Front half of a hip exoskeleton's lumbar box; it carries frame, battery and belt. 120 a year.

Datum: sliding arms' axis at mid-width; x forward, y left, z up, in mm.
- Rear half: meets at x 0; M3 at y/z ±97/47, ±84/−53, ±40/−53.
- Cross tube: 30 high, 227 long, front at x 9.9.
- Frame brackets: feet at x 14, M4 at y ±63, z 54 and −42; up to 567 N each.
- Belt, 4 thick, under a screwed plate: M4 at x 31, y ±54, z 42 and −30, turned 17° toward the spine.
- Battery: 20.4 × 114 × 73.5, x −11 to 9.4, from z 19, nose 19 × 22 behind; lifts out upward.
- Partition: x −11.3, M3 at ±48/−27 and ±70/71.
- Lid: M3 at x 15, y ±46, z 90.5; at the rear a latch, its ledge 14 wide, hooks under a keeper at x −49, z 93; its gasket closes on the rim of the battery's opening at z 92.5.
- End inserts round the arms: 23 wide, z −33 to 64; a tongue 2 proud all round, at y ±109.5 to ±111.5, is trapped between the halves.
- Two 8 mm keys on top: x −40, y ±41.
- 8 mm charge socket: right front corner, z −36.
- Clamp screws reached from the front: y ±40 to ±70, z 0.
- IP22, sweat.

Frame, battery, keys and belt all meet in this half, so it needs ribs, towers and undercuts that a simple mould can't release. At 120 a year I sinter it in PA12, then fill and paint it. Walls are 1.6 mm.

The bracket feet stand on solid ribs, with 4.5 mm of plastic under each screw head, so the 567 N doesn't bend the thin wall. Collars 4 mm high pass through the belt; the outer plate is screwed down on them and doesn't crush the padding.

The two ribs beside the battery's ends are 1.2 mm thick and stand 0.5 mm from the frame's brackets. At the walls' 1.6 mm they would leave only 0.1 mm. A sintered part scatters by about 0.3 mm, so the frame could jam there.

Rain that passes the lid falls into an 11 mm deep tub with four drains to the front. A 2 mm coaming round the battery's opening stands at least 4.5 mm above the tub's floor and keeps water from the pack. The keys stand on towers in the tub, each with a flat in its hole against turning.

The rear half's screws pass 3.6 mm holes, which allow for scatter between two large prints. Two slots let a key reach the clamp screws.

CAD program (CadQuery, mm):

```python
"""Box base. The half toward the wearer."""

import math
import cadquery as cq

HIP_Z = 952  # hip axis above the floor, as worn
ARM_RISE = 105  # the arms' root above the hip axis
WIDTH_TRAVEL = 30
WALL, SEAM = 1.6, 0.3  # of all covers
LIP_T, LIP_LAP = 1.2, 3  # of the lips behind their seams
CLEAR = {2.5: 2.9, 3: 3.4, 4: 4.5, 5: 5.5}
INSERT_DEEP = 8
BOX_TOP, BOX_BOTTOM, BOX_CROWN_R = 99, -65, 750
BOX_HALF_TOP, BOX_HALF_BOTTOM = 117, 113
BOX_REAR, BOX_LEAN, BOX_REAR_R = -43.5, 12.5, 480
BOX_FRONT, BOX_FRONT_R = 16, 340  # hollow toward the wearer
BOX_REAR_EDGE, BOX_FRONT_EDGE, BOX_TOP_EDGE, BOX_BOTTOM_EDGE = 22, 15, 5, 13
REAR = cq.Plane(
    origin=(BOX_REAR, 0, 0),
    xDir=(0, -1, 0),
    normal=(-math.cos(math.radians(BOX_LEAN)), 0, -math.sin(math.radians(BOX_LEAN))),
)
LID_REAR = -50
LID_FRONT = 12
LID_HALF = 98
LID_CORNERS = (14, 6)
TUB_DEEP, TUB_GROW, TUB_DRAIN, TUB_DRAINS_Y = 11, 1.3, (8, 3), (34, 95)  # under the lid
LID_SCREWS = [(15, s * 46) for s in (-1, 1)]
LID_EAR_W = 13
LID_EAR_Z = 90.5
LATCH_X = -48.7
LATCH_Z = 93
LATCH_W = 14
LATCH_PLAY = 0.5
TONGUE = 2
KEY_X, KEY_Y, KEY_SEAT = -40, 41, BOX_TOP - 2
KEY_TOWER, KEY_NECK, KEY_WALL = (15.5, 19.5), 10.5, 3.5  # the bore takes a 10 mm socket, 14.5 outside
GRILLE_W, GRILLE_TOP, GRILLE_BOTTOM, GRILLE_FACE, GRILLE_ROOT = 23, 64, -33, 118, 108
GRILLE_TONGUE = (GRILLE_ROOT + 1.5, GRILLE_ROOT + 3.5)
BOX_SCREWS, BOX_SCREW_SEAT = [(s * y, z) for s in (-1, 1) for y, z in ((97, 47), (84, -53), (40, -53))], 4
BOX_SCREW_HOLE, BOX_SCREW_WELL = 3.6, 6.5  # ISO 273 coarse and DIN 974: the far screws stand 207 apart in two printed halves
SOCKET_SEAT, SOCKET_WALL = cq.Plane(origin=(26, -109.5, -36), xDir=(0, 0, 1), normal=(1, -1, 0)), 4  # on the right front corner
TUBE_H = 30
TUBE_WALL = 2
TUBE_HALF = 113.5
LINER_FLOOR = 0.9
CLAMP_Y = 40
KEY_WAY = 6
CRADLE_Y = 30
BRACKET_Y = 63
BRACKET_FRONT = 14
BRACKET_SCREWS_Z = (54, -42)
BRACKET_END = 6
BRACKET_SCREW_SEAT = 18.5
PARTITION_X = -11.3
PARTITION_SCREWS = [(s * y, z) for s in (-1, 1) for y, z in ((48, -27), (70, 71))]
BATTERY, BATTERY_CORNER, BATTERY_Z = (20.4, 114, 73.5), 6, 19
BATTERY_NOSE = (19, 22, 46)
PACK_RIB_T = 1.2  # of the ribs at the pack's ends; thinner than WALL, to clear the frame's brackets by 0.5
BATTERY_X, BATTERY_TOP = PARTITION_X + SEAM + BATTERY[0] / 2, BATTERY_Z + BATTERY[2]
COAMING_W = 2
COAMING_H = 9
ARM_T = 14
TUBE_FRONT = ARM_T / 2 + LINER_FLOOR + TUBE_WALL
BELT_T = 4
BELT_TOP = 1148
SPINE_R = 120
WING = 17
BELT_SCREWS = [(56, z) for z in (-49, -121)]
BELT_COLLAR = 9
KEY_BUTTON = dict(barrel=8, flat=3.5)
SOCKET = dict(neck=8, flange=10, nut=13)  # for a 5.5 x 2.1 barrel plug


def block(xs, ys, zs):
    size = [abs(b - a) for a, b in (xs, ys, zs)]
    return cq.Workplane("XY").box(*size, centered=False).translate((min(xs), min(ys), min(zs)))


def rod(plane, u, v, d, start, end):
    return cq.Workplane(plane).workplane(offset=start).moveTo(u, v).circle(d / 2).extrude(end - start)


def rods(places, d, start, end):
    """Rods along x, at these places in y and z."""
    return cq.Workplane("YZ", origin=(start, 0, 0)).pushPoints(places).circle(d / 2).extrude(end - start)


def under_rear(offset):
    """All that lies within the rear face, moved out by offset."""
    foot = cq.Plane(origin=REAR.toWorldCoords((0, -200, -BOX_REAR_R)), xDir=REAR.zDir * -1, normal=REAR.yDir)
    return cq.Workplane(foot).circle(BOX_REAR_R + offset).extrude(400)


def under_crown(offset):
    """All that lies under the crowned top, moved out by offset."""
    end = cq.Plane(origin=(-100, 0, BOX_TOP - BOX_CROWN_R), xDir=(0, 0, -1), normal=(1, 0, 0))
    return cq.Workplane(end).circle(BOX_CROWN_R + offset).extrude(200)


def on_crown(body, low, high):
    """What of the body lies from low to high above the crowned top."""
    return body.intersect(under_crown(high)).cut(under_crown(low))


def lid_body(start, end, grow=0, front=LID_FRONT):
    """The lid's outline, drawn from start to end in z."""
    half, r, center = LID_HALF + grow, BOX_REAR_R + grow, LID_REAR + BOX_REAR_R
    corner = center - math.sqrt(r**2 - half**2)
    return (
        cq.Workplane("XY", origin=(0, 0, start))
        .moveTo(corner, -half)
        .threePointArc((center - r, 0), (corner, half))
        .lineTo(front + grow, half)
        .lineTo(front + grow, -half)
        .close()
        .extrude(end - start)
        .edges("|Z").edges("<X").fillet(LID_CORNERS[0] + grow)
        .edges("|Z").edges(">X").fillet(LID_CORNERS[1] + grow)
    )


def tub_body(start, end, grow=0):
    """It runs on to the front wall."""
    return lid_body(start, end, TUB_GROW + grow, 60)


def battery_body(start, end, grow=0):
    """The pack and its nose, drawn from start to end in z."""
    (t, w, _), (nose, nose_w, _) = BATTERY, BATTERY_NOSE
    pack = block(
        (BATTERY_X - t / 2 - grow, BATTERY_X + t / 2 + grow), (-w / 2 - grow, w / 2 + grow), (start, end)
    ).edges("|Z").fillet(BATTERY_CORNER + grow)
    front = block(
        (BATTERY_X - t / 2 - nose - grow, BATTERY_X), (-nose_w / 2 - grow, nose_w / 2 + grow), (start, end)
    ).edges("|Z").fillet(4 + grow)
    return pack.union(front)


def grille_body(plane, start, end, grow=0):
    return (
        cq.Workplane(plane)
        .workplane(offset=start)
        .moveTo(0, (GRILLE_TOP + GRILLE_BOTTOM) / 2)
        .slot2D(GRILLE_TOP - GRILLE_BOTTOM + 2 * grow, GRILLE_W + 2 * grow, 90)
        .extrude(end - start)
    )


BOX_ENDS = ["XZ", cq.Plane(origin=(0, 0, 0), xDir=(-1, 0, 0), normal=(0, 1, 0))]  # right, left


def upright(skin):
    """The long edges at the corners, from the rear to the front."""
    return skin.edges().filter(lambda e: e.BoundingBox().zlen > BOX_TOP).sort(lambda e: e.Center().x)


def box_skin(inset=0):
    bottom = cq.Plane(origin=(0, 0, BOX_BOTTOM), xDir=(0, 1, 0), normal=REAR.yDir)
    skin = (
        cq.Workplane("YZ", origin=(-80, 0, 0))
        .polyline([
            (inset - BOX_HALF_BOTTOM, BOX_BOTTOM - 10),
            (BOX_HALF_BOTTOM - inset, BOX_BOTTOM - 10),
            (BOX_HALF_TOP - inset, BOX_TOP + 1),
            (inset - BOX_HALF_TOP, BOX_TOP + 1),
        ])
        .close()
        .extrude(160)
        .intersect(under_crown(-inset))
        .intersect(under_rear(-inset))
        .intersect(cq.Workplane(bottom).workplane(offset=inset).rect(400, 400).extrude(300))
        .cut(cq.Workplane("XY", origin=(BOX_FRONT + BOX_FRONT_R, 0, -200)).circle(BOX_FRONT_R + inset).extrude(400))
    )
    skin = upright(skin)[:2].fillet(BOX_REAR_EDGE - inset)
    skin = upright(skin)[-2:].fillet(BOX_FRONT_EDGE - inset)
    skin = skin.faces(">Z").edges().chamfer(BOX_TOP_EDGE - 0.6 * inset)
    return skin.faces("<Z").edges().fillet(BOX_BOTTOM_EDGE - inset)


def box_case():
    """The box's wall, with the lid's opening and the grooves that trap the end inserts."""
    room = box_skin(WALL)
    for end in BOX_ENDS:
        room = room.cut(grille_body(end, GRILLE_ROOT, GRILLE_FACE, TONGUE + WALL))
    case = box_skin().cut(room).cut(lid_body(BOX_TOP - 15, BOX_TOP + 1, SEAM))
    for end in BOX_ENDS:
        case = case.cut(grille_body(end, GRILLE_ROOT - 1, GRILLE_FACE + 1, SEAM))
        case = case.cut(grille_body(end, GRILLE_TONGUE[0] - SEAM, GRILLE_TONGUE[1] + SEAM, TONGUE + SEAM))
    return case


BRACKET_SCREWS = [(s * BRACKET_Y, z) for s in (-1, 1) for z in BRACKET_SCREWS_Z]


def battery_tub():
    """Lies under the lid and drains to the front. The pack goes in through its coaming, and the keys stand on its towers."""
    floor, wall, lip = -TUB_DEEP - WALL, LID_REAR - TUB_GROW - 0.5, LATCH_X - LATCH_PLAY
    low, high = BOX_TOP - 30, BOX_TOP + 10
    tub = (
        on_crown(tub_body(low, high, WALL), floor, -WALL / 3)
        .intersect(box_skin(WALL / 2))
        .cut(on_crown(tub_body(low, high), -TUB_DEEP, 1))
        .cut(on_crown(block((-100, 0), (-120, 120), (low, high)), -WALL - SEAM, 1))
        .union(battery_body(BATTERY_TOP - COAMING_H, BATTERY_TOP, SEAM + COAMING_W))
        .cut(battery_body(BATTERY_Z, BOX_TOP, SEAM))
    )
    keeper = (  # the latch's ledge goes under it
        cq.Workplane("XZ", origin=(0, LATCH_W / 2, 0))
        .polyline([(wall, LATCH_Z), (lip, LATCH_Z), (lip, LATCH_Z + 1.5), (lip - 1, LATCH_Z + 3.5), (wall, LATCH_Z + 3.5)])
        .close()
        .extrude(LATCH_W)
    )
    tub = tub.union(keeper)
    for y in (-KEY_Y, KEY_Y):  # a flat in the hole keeps the key from turning
        tub = tub.union(rod("XY", KEY_X, y, KEY_TOWER[1], BOX_TOP + floor - 1, KEY_SEAT - 2))
        tub = tub.union(rod("XY", KEY_X, y, KEY_NECK, KEY_SEAT - 2, KEY_SEAT))
        hole = rod("XY", KEY_X, y, KEY_BUTTON["barrel"] + 0.3, BATTERY_Z, BOX_TOP).intersect(
            block((-100, KEY_X + KEY_BUTTON["flat"] + 0.15), (-100, 100), (0, BOX_TOP))
        )
        tub = tub.cut(rod("XY", KEY_X, y, KEY_TOWER[0], BATTERY_Z, KEY_SEAT - KEY_WALL)).cut(hole)
    return tub


# on the belt's inner face, in the box's coordinates, z toward the box
SPINE = cq.Location(
    cq.Plane(origin=(BOX_FRONT + BELT_T, 0, BELT_TOP - HIP_Z - ARM_RISE), xDir=(0, -1, 0), normal=(-1, 0, 0))
)
WING_FRAME = (
    SPINE
    * cq.Location((0, 0, -SPINE_R))
    * cq.Location((0, 0, 0), (0, 1, 0), WING)
    * cq.Location((-math.radians(WING) * (SPINE_R + BELT_T / 2), 0, SPINE_R))
)

battery_front, battery_half, well_top = BATTERY_X + BATTERY[0] / 2 + SEAM, BATTERY[1] / 2 + SEAM, BATTERY_TOP - COAMING_H + 1

ribs = rods(PARTITION_SCREWS, 9, PARTITION_X, 40).union(rods(BOX_SCREWS, 10, 0, 40))
for s in (-1, 1):
    # carries the battery over the cross tube
    ribs = ribs.union(block((PARTITION_X, 40), (s * CRADLE_Y - 1.5, s * CRADLE_Y + 1.5), (-BATTERY_Z, BATTERY_Z)))
    for z in BRACKET_SCREWS_Z:  # a bracket's feet stand on these
        ribs = ribs.union(block(
            (BRACKET_FRONT, 40),
            (s * BRACKET_Y - 6, s * BRACKET_Y + 6),
            (z + math.copysign(BRACKET_END, z), z - math.copysign(20, z)),
        ))
    # these guide the pack
    ribs = ribs.union(block((BATTERY_X - 5, 40), (s * battery_half, s * (battery_half + PACK_RIB_T)), (BATTERY_Z + 8, well_top)))
    ribs = ribs.union(block((battery_front, 40), (s * CRADLE_Y - 1, s * CRADLE_Y + 1), (BATTERY_Z, well_top)))
for x, y in LID_SCREWS:  # a boss for the insert, and the walls round the lid's ear
    half = LID_EAR_W / 2 + SEAM + WALL
    ribs = ribs.union(block((x - 4.5, 40), (y - 4.5, y + 4.5), (LID_EAR_Z - INSERT_DEEP - WALL, LID_EAR_Z)))
    ribs = ribs.union(block((LID_FRONT + SEAM, 40), (y - half, y + half), (LID_EAR_Z - WALL, BOX_TOP)))
ribs = ribs.cut(
    block((PARTITION_X - 1, TUBE_FRONT + SEAM), (-TUBE_HALF, TUBE_HALF), (-TUBE_H / 2 - SEAM, TUBE_H / 2 + SEAM))
).intersect(box_skin(WALL / 2))


def over_inserts(x0):
    return block((x0, 2), (-200, 200), (GRILLE_TOP + TONGUE + WALL + SEAM, BOX_TOP))


lips = (  # behind the seam, from the end inserts up to the tub
    over_inserts(-LIP_LAP).intersect(box_skin(WALL + SEAM))
    .union(over_inserts(0).intersect(box_skin(WALL / 2)))
    .cut(box_skin(WALL + SEAM + LIP_T))
    .cut(tub_body(0, BOX_TOP))
)

base = (
    box_case()
    .intersect(block((0, 100), (-200, 200), (-100, 200)))
    .union(ribs)
    .union(battery_tub())
    .union(lips)
)
for y in [s * y for s in (-1, 1) for y in TUB_DRAINS_Y]:  # the tub's drains
    drain = block((LID_FRONT, 60), (y - TUB_DRAIN[0] / 2, y + TUB_DRAIN[0] / 2), (BOX_TOP - 30, BOX_TOP + 10))
    base = base.cut(on_crown(drain, -TUB_DEEP, TUB_DRAIN[1] - TUB_DEEP))
for x, y in LID_SCREWS:
    base = base.cut(block((LID_FRONT - SEAM, 40), (y - LID_EAR_W / 2 - SEAM, y + LID_EAR_W / 2 + SEAM), (LID_EAR_Z, BOX_TOP)))
    base = base.cut(rod("XY", x, y, 4, LID_EAR_Z - INSERT_DEEP, LID_EAR_Z))
for x, y in BELT_SCREWS:  # pads that the belt lies on; the lumbar plate is screwed down on their collars
    place = cq.Plane(WING_FRAME * cq.Location((x, y, 0)))
    pad = rod(place, 0, 0, 15, BELT_T, BELT_T + 10).union(rod(place, 0, 0, BELT_COLLAR, 0, BELT_T))
    bore = rod(place, 0, 0, 5, 0, INSERT_DEEP)
    base = base.union(pad).union(pad.mirror("XZ"))
    base = base.cut(bore).cut(bore.mirror("XZ"))
base = (
    base.cut(rods(PARTITION_SCREWS, 4, PARTITION_X, PARTITION_X + INSERT_DEEP))
    .cut(rods(BRACKET_SCREWS, CLEAR[4], BRACKET_FRONT, 40))
    .cut(rods(BRACKET_SCREWS, 8.2, BRACKET_SCREW_SEAT, 40))
    .cut(rods(BOX_SCREWS, BOX_SCREW_HOLE, -1, 40))
    .cut(rods(BOX_SCREWS, BOX_SCREW_WELL, BOX_SCREW_SEAT, 40))
)
key_ways = (  # a key reaches each clamp screw here
    cq.Workplane("YZ", origin=(TUBE_FRONT, 0, 0))
    .pushPoints([(s * (CLAMP_Y + WIDTH_TRAVEL / 2), 0) for s in (-1, 1)])
    .slot2D(WIDTH_TRAVEL + KEY_WAY, KEY_WAY)
    .extrude(40 - TUBE_FRONT)
)
base = (
    base.cut(key_ways)
    # flat seats of the charge socket and its nut
    .union(rod(SOCKET_SEAT, 0, 0, SOCKET["nut"] + 3, -SOCKET_WALL, 1).intersect(box_skin(WALL / 2)))
    .union(rod(SOCKET_SEAT, 0, 0, SOCKET["flange"] + 1.5, -SOCKET_WALL, 0))
    .cut(rod(SOCKET_SEAT, 0, 0, SOCKET["neck"] + 0.3, -SOCKET_WALL - 1, 1))
)

result = base
```
